Please draw the small plate that closes an end lock in an air-driven valve. A spring pushes a lock pin down into its catch; air lifts the pin again. The plate backs the spring and stops the pin at the top of its lift.

The seat is flat, with a 14 mm bore at its centre, which is the datum. Two M3 threads lie 10.5 mm either side of it. The pin's head fills the bore. The spring is 4.5 mm outside, of 0.6 mm wire, and stands on the plate at the centre. Air above the pin must escape as it rises.

The room is 30 mm along the line of the screws and 15 mm across, with 5.5 mm corner radii. Over one lock a flat cover lies 4 mm above the seat. Over the other curves the cylinder's wall, of 22 mm radius, its axis 14 mm below the seat and square to the line of the screws. The M3 button heads are 1.65 mm high.

At 6 bar the pin presses up with 92 N, once for every wafer. Air side, 5 to 60 °C. Each valve has two locks: 800 plates a year.

Height decides the thickness. A 2 mm plate with 1.65 mm screw heads comes to 3.65 mm, just under the cover at 4 mm. Under the cylinder's wall, the plate's top edges reach 21.3 mm from the wall's axis and the domed heads about 21.6 mm, inside its 22 mm radius.

That is also strong enough. Taking the pin's 92 N as a point load midway between screws 21 mm apart, the bending moment is 92 × 21 / 4, or 483 N·mm. The section through the centre hole has 7 mm³, so the stress is about 70 MPa, well below the yield of 304.

The outline is 28 × 13 mm with 4 mm corner radii. Square corners would foul the rounded corners of the recess.

The centre hole lets air out above the rising pin. It is 2.5 mm, smaller than the spring's 3.3 mm inside diameter, so the end coil still stands on solid metal. Two 3.4 mm holes take the M3 screws.

A flat part with three plain holes needs no more than laser cutting from sheet and tumbling to remove the burrs.

The part in OpenSCAD (millimetres):

```openscad
// Lock plate.

$fn = 96;

CLEAR_3 = 3.4;
LOCK_PLATE_L = 28;
LOCK_PLATE_W = 13;
LOCK_PLATE_T = 2;
LOCK_PLATE_R = 4;
LOCK_SCREW_R = 10.5;
LOCK_VENT_D = 2.5;
SIDES = [-1, 1];
LOCK_SCREWS = [for (s = SIDES) [s * LOCK_SCREW_R, 0]];

linear_extrude(LOCK_PLATE_T)
    difference() {
        offset(r = LOCK_PLATE_R)
            square([LOCK_PLATE_L - 2 * LOCK_PLATE_R, LOCK_PLATE_W - 2 * LOCK_PLATE_R], center = true);
        circle(d = LOCK_VENT_D);
        for (p = LOCK_SCREWS)
            translate(p)
                circle(d = CLEAR_3);
    }
```
